- Holds one end of a positioner's beam to the turning cradle plate; two per machine, 400 a year. Datum: turning axis, and the cradle plate's inner face.
- Cradle plate: steel, 25 thick, 300 wide; its top edge is 98 above the axis. The shelf is joined to it for good. At the driven end the reducer's case, which stands still, lies 3 behind the plate's outer face and reaches 111 from the axis.
- Beam pad with its levelling plate: upper face 100 above the axis, from 17 to 99 inboard of the datum face.
- Four M16 screws from above, 118 each side of centre, 37 and 79 inboard.
- The seat must be flat and square to the cradle plate after joining, and bare: 350 A of welding current crosses it.
- Worst load, at the driven end: 5.4 kN with 2.7 kN m of bending, in every position of a full turn.

Bending at the root governs. The shelf is 300 mm wide and 25 mm thick, 23 mm where it is faced. Across the first pair of screw holes 265 mm of width remain, and 2.7 kN m gives 2.7×10⁶ / (265 × 23² / 6) = 116 MPa, about half the yield of S235.

The load keeps its direction while the shelf turns, so the stress reverses every half turn, and the weld at the root is the weak spot. There 2.7×10⁶ / (300 × 25² / 6) = 86 MPa, a swing of 173 MPa. A full-penetration weld, of fatigue class 71, bears that 2×10⁶ × (71 / 173)³ = about 140,000 times; plain fillets bear it far less often. So the cradle plate's top edge must be bevelled from both sides and welded right through, and the outer bead ground flush, to clear the reducer's case. The brief names no life: the weld must be checked for cracks well before 140,000 full turns at the worst load.

It is a plain rectangle, 300 × 124 mm, cut from plate with the plasma torch. It lies on the cradle plate's top edge, over its full 25 mm, and reaches 99 mm inboard, which leaves 20 mm beyond the inner screws.

Welding will pull it out of square. So 2 mm is left on the underside and faced off afterwards, with the small cradle clamped on the mill. The facing brings the seat from 98 to 100 mm above the axis and runs 3 mm past the pad's end, so the pad never touches the step.

The four 17.5 mm holes are drilled after welding too. The seat is masked when the rest is painted, to carry the current.

The part in build123d (millimetres):

```python
"""Cradle shelf, as it lies at the driven end.

Origin: on the turning axis, at the middle of the beam; y points outboard, z up. The cradle plate's inner face lies at y = 1227.
"""

import math
from dataclasses import dataclass, replace
from build123d import *

SUBTRACT = Mode.SUBTRACT
PITCH = {3: 0.5, 4: 0.7, 5: 0.8, 6: 1, 8: 1.25, 10: 1.5, 12: 1.75, 16: 2}
CORE_HOLE = {3: 2.5, 4: 3.3, 5: 4.2, 6: 5, 8: 6.8, 10: 8.5, 12: 10.2, 16: 14}
CLEARANCE = {3: 3.4, 4: 4.5, 5: 5.5, 6: 6.6, 8: 9, 10: 11, 12: 13.5, 16: 17.5}
COUNTERBORE = {3: 6.5, 4: 8.5, 5: 9.5, 6: 11, 8: 14.5, 10: 17, 12: 20}
FLIP = Rot(180, 0, 0)


def grid(xs, ys, z=0):
    return [Pos(x, y, z) for x in xs for y in ys]


def rod(d, start, end, place=Location()):
    return Solid.make_cylinder(d / 2, abs(end - start), Plane(place * Pos(0, 0, min(start, end))))


def brick(xs, ys, zs):
    return Solid.make_box(*(max(v) - min(v) for v in (xs, ys, zs)), Plane((min(xs), min(ys), min(zs))))


@dataclass(frozen=True)
class Bolts:
    """A set of screws. A seat lies under a head, its z points out of the work; grip: from there to the thread."""
    m: int
    length: float
    grip: float
    seats: list

    def moved(self, place):
        return replace(self, seats=[place * s for s in self.seats])

    def flipped(self):
        return replace(self, seats=[s * FLIP for s in self.seats])

    @property
    def depth(self):
        return math.ceil(self.length - self.grip + 1.5 * PITCH[self.m])

    def clearance(self, sunk=0):
        return [rod(CLEARANCE[self.m], -self.grip, 0, s) for s in self.seats] + [rod(COUNTERBORE[self.m], 0, sunk, s) for s in self.seats if sunk]

    def tapped(self, through=0):
        end = -self.grip - (through or self.depth)
        return [rod(self.m, end, -self.grip, s) for s in self.seats] + [rod(CORE_HOLE[self.m], end - 3 * PITCH[self.m], end, s) for s in self.seats if not through]

    def threads(self, through=0):
        ends = [[(s * Pos(0, 0, -self.grip - z)).position for z in (0, through or self.depth)] for s in self.seats]
        return [{"male": False, "d": self.m, "pitch": PITCH[self.m], "from": a, "to": b} for a, b in ends]


BEAM_SIDE = 150
FITTING_THICK = 3
PAD = (300, 110, 22)
PAD_Y = 1155
SHELF_FACED = 2
CRADLE_Y = 1227
CRADLE_THICK = 25
CRADLE_WIDE = 300
SHELF_Y = 1128
SHELF_Z, SHELF_STEP_Y = BEAM_SIDE / 2 + PAD[2] + FITTING_THICK - SHELF_FACED, PAD_Y + PAD[1] / 2 + 3
SHELF_BOLTS = Bolts(16, 45, CRADLE_THICK - SHELF_FACED + FITTING_THICK, grid((-118, 118), (1148, 1190), SHELF_Z + CRADLE_THICK))

with BuildPart() as shelf:
    add(brick((-CRADLE_WIDE / 2, CRADLE_WIDE / 2), (SHELF_Y, CRADLE_Y + CRADLE_THICK), (SHELF_Z, SHELF_Z + CRADLE_THICK)))
    add([brick((-CRADLE_WIDE, CRADLE_WIDE), (SHELF_Y, SHELF_STEP_Y), (SHELF_Z, SHELF_Z + SHELF_FACED)), *SHELF_BOLTS.clearance()], mode=SUBTRACT)

result = shelf.part
```
